- Hinge for the flip-up arm of a press brake's gauge finger.
- The finger's body is 66 mm wide, with a 30 mm slot in its middle. The arm's tang, 29.8 mm wide, sits in the slot.
- Body and tang have reamed holes of 10 mm, in line.
- A rising sheet flange swings the arm from 0 to 85°, and it falls back by its own weight, so it must turn freely.
- A sheet hitting the gauge puts up to 4.8 kN across the hinge.
- It must not creep out sideways, yet a fitter should be able to change the arm on the press.
- Scale dust, oil mist, little lubrication.
- Yearly need: 240.

Shear is mild: 4,800 N over two sections of 78 mm² is 31 MPa. Bending decides. With each reaction taken at the middle of its 18 mm cheek, the moment is 40 N m and the stress about 410 MPa. Mild steel would stay bent, so the pin is 42CrMo4, turned, hardened and ground. The hard surface also resists the dust.

The shank is 9.96 mm, which leaves 0.04 mm in the reamed holes for free turning. A head 14 mm across and 3 mm thick stops it on one side. On the other, a groove of 8 mm diameter takes a standard snap-on clip. The groove starts 66.2 mm from the head, just outside the body, so the pin is held with little play and the weak section carries no shear. The shank ends at 70 mm with a 0.5 mm chamfer to find the holes. Pull the clip, then the pin, and the arm is free.

The part in FreeCAD (millimetres):

```python
"""Finger pin."""

import FreeCAD as App
import Part
from FreeCAD import Vector

BODY_W = 66
PIVOT_D = 10
PIN_D, PIN_HEAD_D, PIN_HEAD_T, PIN_END, CLIP_GROOVE, CLIP_T = PIVOT_D - 0.04, 14, 3, 4, 8, 1


def rod(d, start, end):
    return Part.makeCylinder(d / 2, end - start, Vector(0, 0, start))


PIN_GROOVE_Z = BODY_W + 0.2

head = rod(PIN_HEAD_D, -PIN_HEAD_T, 0)
pin = rod(PIN_D, 0, BODY_W + PIN_END)
end_edges = [e for e in pin.Edges if e.CenterOfMass.z > BODY_W + PIN_END - 0.01]
pin = pin.makeChamfer(0.5, end_edges)

# groove for a DIN 6799 clip
groove = rod(PIN_HEAD_D, PIN_GROOVE_Z, PIN_GROOVE_Z + CLIP_T + 0.1)
groove = groove.cut(rod(CLIP_GROOVE, 0, BODY_W + PIN_END))

result = head.fuse(pin).cut(groove).removeSplitter()
Part.show(result)
```
